Floor plate of a 5.6 kg wheeled stage robot; one a year, used indoors. Datum: its centre, x forward, y left. Sizes in mm.

- Wheels: four on the diagonals, 100 across, inner faces 177 out. Each carries 14 N.
- Motor brackets: M3 at 135 and 149 out along each diagonal, 15 to either side.
- Stiffening ribs: 3 thick, in pairs 25.8 either side of each diagonal, with tenons 24 long at 70 and 145 both ways.
- Skirt clips: two a side at ±76. Necks 28 wide pass down from 187.3 outward; M3 at 179.
- Sensor boards: M3 at 169.5 out on each side, ±15.
- More M3: posts (±45, ±45); shelf legs (±118, ±60); drivers (±93.5 and ±130.5, ±18.5); switch angle (±32, −108).
- Battery, 34 wide at y = 112, under a 20 strap.

The skirt's inside is 198 from the centre.

Nearly everything in the base is located by this plate, so hole positions matter more than strength. Laser-cut 3 mm plywood gives them all in one setting, and it takes glue, which the ribs need. The ribs do the stiffening, so the plate can stay thin.

The outline is 394 mm square, about 1 mm inside the skirt. Each corner opens into a bay 116 mm wide that starts 170 mm out. That leaves 8 mm beside the wheel's full diameter and 7 mm behind it.

The sixteen tenon slots are 24.2 × 3.2 mm, which gives 0.1 mm a side for glue. The clip notches are 28.6 mm wide and 10 mm deep, so a clip that is knocked inward soon bears on the plate's edge. Screw holes are 3.4 mm. Two 28 × 5 mm slots pass the battery strap, and eight 34 mm holes save weight where nothing is mounted.

The part in build123d (millimetres):

```python
"""Base plate."""

from functools import cache
from build123d import *

CLEAR = {2: 2.4, 3: 3.4, 4: 4.5}
HEM_CLIP_U = 76
BASE_HALF = 197
BASE_T = 3
WHEEL_BAY_R, WHEEL_BAY_W = 170, 116
BASE_HOLE_R, BASE_HOLE_U, BASE_HOLE_D = 150, 38, 34  # lightening holes, between the ribs' arms
RIB_T, RIB_GAP, RIB_PLAY = 3, 48.6, 0.2  # a pair of ribs along each diagonal
RIB_TENONS, RIB_TENON_L = (-145, -70, 70, 145), 24
CLIP_W = 28
CLIP_NOTCH = 10
CLIP_BOLT = 18
POST_AT = 45
SHELF_LEGS = (236, 120)
DRIVER_R = 112
DRIVER_HOLES = (37, 37)
PACK_Y = 112
PACK_SIZE = (106, 34, 24)
STRAP_W = 20
MOTOR_R = 161
MOTOR_BOLTS = [(x, y) for x in (-12, -26) for y in (-15, 15)]
SENSOR_R = 178
SENSOR_BOARD_HOLES = [(-15, -8.5), (15, -8.5)]
UPRIGHT_Y = -126
UPRIGHT_T = 4
ANGLE_HOLE = 14
ANGLE_PITCH = 64
RIB_Y = (RIB_GAP + RIB_T) / 2
POSTS = [(i * POST_AT, j * POST_AT) for i in (-1, 1) for j in (-1, 1)]


def corners(size, x=0, y=0):
    return [(x + i * size[0] / 2, y + j * size[1] / 2) for i in (-1, 1) for j in (-1, 1)]


@cache
def make_base_plate():
    with BuildPart() as plate:
        with BuildSketch():
            Rectangle(2 * BASE_HALF, 2 * BASE_HALF)
            with PolarLocations(WHEEL_BAY_R, 4, 45):
                Rectangle(BASE_HALF, WHEEL_BAY_W, align=(Align.MIN, Align.CENTER), mode=Mode.SUBTRACT)
            with PolarLocations(0, 2, 45, 180), Locations(*[(x, s * RIB_Y) for x in RIB_TENONS for s in (-1, 1)]):
                Rectangle(RIB_TENON_L + RIB_PLAY, RIB_T + RIB_PLAY, mode=Mode.SUBTRACT)
            with PolarLocations(0, 4):
                with Locations((BASE_HALF, -HEM_CLIP_U), (BASE_HALF, HEM_CLIP_U)):
                    Rectangle(2 * CLIP_NOTCH, CLIP_W + 0.6, mode=Mode.SUBTRACT)
                with Locations(*[(BASE_HALF - CLIP_BOLT, u) for u in (-HEM_CLIP_U, HEM_CLIP_U)],
                               *[(SENSOR_R + y, x) for x, y in SENSOR_BOARD_HOLES]):
                    Circle(CLEAR[3] / 2, mode=Mode.SUBTRACT)
            with PolarLocations(BASE_HOLE_R, 4), Locations((0, -BASE_HOLE_U), (0, BASE_HOLE_U)):
                Circle(BASE_HOLE_D / 2, mode=Mode.SUBTRACT)
            with PolarLocations(MOTOR_R, 4, 45), Locations(*MOTOR_BOLTS):
                Circle(CLEAR[3] / 2, mode=Mode.SUBTRACT)
            with Locations(*POSTS, *corners(SHELF_LEGS), *corners(DRIVER_HOLES, DRIVER_R), *corners(DRIVER_HOLES, -DRIVER_R),
                           *[(s * ANGLE_PITCH / 2, UPRIGHT_Y + UPRIGHT_T + ANGLE_HOLE) for s in (-1, 1)]):
                Circle(CLEAR[3] / 2, mode=Mode.SUBTRACT)
            with Locations(*[(0, PACK_Y + s * (PACK_SIZE[1] / 2 + 2)) for s in (-1, 1)]):
                SlotOverall(STRAP_W + 8, 5, mode=Mode.SUBTRACT)
        extrude(amount=BASE_T)
    return plate.part


result = make_base_plate()
```
